A screw's bearing housing needs a front cover that clamps the outer rings of its bearings, holds a 20 x 28 x 5 shaft seal and serves as the carriage's end stop. From the housing's face and the screw axis: the 32 mm bearing bore is open 2.5 mm deep down to a shim, a 20 mm collar turns in the middle, M5 threads lie on 35 x 33, and the housing's feet reach 44 mm to each side and up to 15 mm below the axis. Two 20 mm buffers must land 12 mm in front of that face, at ±37 and 16 mm below the axis, with 8.5 kN together, and the bearings then push outward with up to 8.5 kN. The bed's floor is 28 mm below the axis, its walls are at ±49, and a carriage passes 25 mm above; 400 a year.

Spigot and seal seat must run true to each other, so both are cut in one holding when the cover is milled from 6061-T6.

The spigot is 31.95 in diameter and 2.52 long. It is 0.02 longer than the room, so it nips the bearing rings before the cover seats. The seal sits inside it, in a 28 mm bore 6 deep, and a 22 mm bore clears the collar.

The plate is 12 thick, which puts the stop face where the buffers need it. Two low lugs, 94 across and 20 high, match the buffers' full faces. Their lower part lies on the housing's feet, which take the blow. The lugs stay 2 mm clear of the floor and walls.

Four M5 screws at 5 N m clamp with about 5 kN each, 20 kN against 8.5 kN of bearing thrust. Counterbores 7 deep keep heads and spring washers below the face.

CAD program (FreeCAD, mm):

```python
"""Bearing cover. z = 0 is the housing's face; the two lugs lie on the ends of the housing's feet."""

import FreeCAD as App
import Part
from FreeCAD import Vector

CLEARANCE = {5: 5.5, 6: 6.6, 8: 9}
COUNTERBORE = {5: 9.5, 6: 11, 8: 14}
EDGE = 0.5  # edge breaks and lead-ins
FLOOR_Z = 27
CHANNEL_W = 98
SCREW_Z = 55
BUFFER_D = 20
RUNNING_GAP = 2  # from nut housing and buffers to the channel's floor and walls
SEAL_D = 28
SEAL_ROOM = 6
COLLAR_WAY = 22
COVER_W, COVER_TOP, COVER_T, COVER_HOLES_Y, COVER_HOLES_Z, COVER_SINK = 50, 23, 12, 35, 33, 7
SPIGOT_L = 2.5
SPIGOT_D = 31.95
NIP = 0.02
CENTRE_H = SCREW_Z - FLOOR_Z
LUG_W, LUG_DROP = CHANNEL_W - 2 * RUNNING_GAP, CENTRE_H - RUNNING_GAP  # low lugs carry the buffers on the nut housing, and take them on the cover


def grid(a, b, at=(0, 0)):
    """The corners of a rectangle a x b."""
    return [(at[0] + i * a / 2, at[1] + j * b / 2) for i, j in ((-1, -1), (1, -1), (1, 1), (-1, 1))]


COVER_POINTS = grid(COVER_HOLES_Y, COVER_HOLES_Z)
UP = Vector(0, 0, 1)
DOWN = Vector(0, 0, -1)


def spots(z, points=((0, 0),)):
    return [Vector(x, y, z) for x, y in points]


def bore(shape, places, direction, d, depth, lead_in=0.0):
    for place in places:
        shape = shape.cut(Part.makeCylinder(d / 2, depth, place, direction))
        if lead_in:
            shape = shape.cut(Part.makeCone(d / 2 + lead_in, d / 2, lead_in, place, direction))
    return shape


def screw_hole(shape, places, direction, m, through, sink):
    shape = bore(shape, places, direction, CLEARANCE[m], through)
    return bore(shape, places, direction, COUNTERBORE[m], sink)


def pedestal_outline(foot_w, foot_h, body_w, height, drop=CENTRE_H):
    """A housing seen along the screw, about its axis: a body between two low feet, whose sole lies drop under the axis."""
    half = [(foot_w / 2, -drop), (foot_w / 2, foot_h - drop), (body_w / 2, foot_h - drop), (body_w / 2, height - drop)]
    return half + [(-y, z) for y, z in reversed(half)]


outline = spots(0, pedestal_outline(LUG_W, BUFFER_D, COVER_W, LUG_DROP + COVER_TOP, LUG_DROP))
cover = Part.Face(Part.makePolygon(outline + outline[:1])).extrude(Vector(0, 0, COVER_T))

spigot = Part.makeCylinder(SPIGOT_D / 2, SPIGOT_L + NIP, Vector(0, 0, -SPIGOT_L - NIP))
spigot = spigot.makeChamfer(EDGE, [e for e in spigot.Edges if e.CenterOfMass.z < -SPIGOT_L])
cover = cover.fuse(spigot).removeSplitter()

cover = bore(cover, spots(-SPIGOT_L - NIP), UP, SEAL_D, SEAL_ROOM + NIP, EDGE)
cover = bore(cover, spots(COVER_T), DOWN, COLLAR_WAY, COVER_T, EDGE)
cover = screw_hole(cover, spots(COVER_T, COVER_POINTS), DOWN, 5, COVER_T, COVER_SINK)

result = cover.removeSplitter()
Part.show(result)
```
